Design the shelf on which work lies in a plasma cleaner. It is also the live electrode: 750 V at 50 kHz against the earthed chamber. Work is loose parts or a flat 100 mm wafer; rate the shelf for 10 N. Gas should reach the work from below too.

Take x and y from the shelf's centre, y toward the rear.

- Four ceramic posts, 20 mm across, stand under it at x ±53, y ±60. Each takes an M4 countersunk screw from above.
- A feed strap lies under it at x 0, y -48, and takes an M3 countersunk socket screw from above.
- The chamber's side walls are at x ±70. Keep at least 3 mm from them.

The shelf has no cooling and may reach 250 °C in oxygen plasma at low pressure. 150 are needed each year.

Flat, conductive and open to gas: that describes a perforated sheet. It is 5052, 127 x 140 mm, which just covers the tops of the four posts and leaves 6.5 mm to each side wall.

The laser cuts 3.2 mm holes at 4.75 mm pitch, so about 40% of the field is open. The pattern runs out through both long sides and leaves solid metal round the five screws.

The thickness is 3 mm because of the M4 heads. Their countersinks are (9.4 - 4.5)/2 = 2.45 mm deep, so 2 mm sheet couldn't hold them, and a proud head would tilt loose parts that lie on it. These holes are drilled and countersunk after the laser.

Strength is no concern, even hot. With 10 N in the middle of the 120 mm span, the moment is 300 N·mm. Along a row of holes 42 mm of metal remains, so the stress is 300/(42 x 3²/6) = 5 MPa.

The part in CadQuery (millimetres):

```python
"""Electrode."""

import math
import cadquery as cq

BOTH = (-1, 1)
CLEAR = {3: 3.4, 4: 4.5, 5: 5.5, 6: 6.6}
FLAT_HEAD = {4: (8.4, 9.4), 5: (9.3, 10.4)}  # ISO 7046: head, countersink
SOCKET_HEAD = 2.24  # ISO 10642: head, in diameters
PERF_D, PERF_PITCH = 3.2, 4.75  # staggered perforation: holes and their pitch
SHELF_W, SHELF_L, SHELF_T, SHELF_Y = 127, 140, 3, 76
POST_X = 53
POST_Y = 60
STRAP_SCREW_Y = 28


def corners(a, b=None):
    return [(i * a / 2, k * (b or a) / 2) for i in BOTH for k in BOTH]


def staggered(width, length, pitch):
    """Centres of a 60 degree pattern that fills a rectangle about the origin."""
    rise = pitch * math.sin(math.radians(60))
    rows, halves = int(length / 2 / rise), int(width / pitch)
    return [(i * pitch / 2, k * rise) for k in range(-rows, rows + 1) for i in range(-halves, halves + 1) if (i + k) % 2 == 0]


POSTS = corners(2 * POST_X, 2 * POST_Y)
SHELF_HOLES = [p for p in staggered(SHELF_W - 7, SHELF_L - 7, PERF_PITCH)
               if min(math.dist(p, q) for q in POSTS) > 7.2 and math.dist(p, (0, STRAP_SCREW_Y - SHELF_Y)) > 5.8]
SHELF_NOTCHES = [(x, y) for x, y in staggered(SHELF_W + PERF_D, SHELF_L - 7, PERF_PITCH) if abs(x) > SHELF_W / 2]  # the pattern runs out through both sides

notches = cq.Workplane("XY").pushPoints(SHELF_NOTCHES).circle(PERF_D / 2).extrude(SHELF_T)

shelf = (
    cq.Workplane("XY")
    .rect(SHELF_W - 2, SHELF_L - 2)
    .offset2D(1)
    .pushPoints(SHELF_HOLES)
    .circle(PERF_D / 2)
    .extrude(SHELF_T)
    .cut(notches)
)
shelf = (
    shelf.faces(">Z")
    .workplane(origin=(0, 0, 0))
    .pushPoints(POSTS)
    .cskHole(CLEAR[4], FLAT_HEAD[4][1], 90)
)
shelf = (
    shelf.faces(">Z")
    .workplane(origin=(0, 0, 0))
    .pushPoints([(0, STRAP_SCREW_Y - SHELF_Y)])
    .cskHole(CLEAR[3], SOCKET_HEAD * 3, 90)
)

result = shelf
```
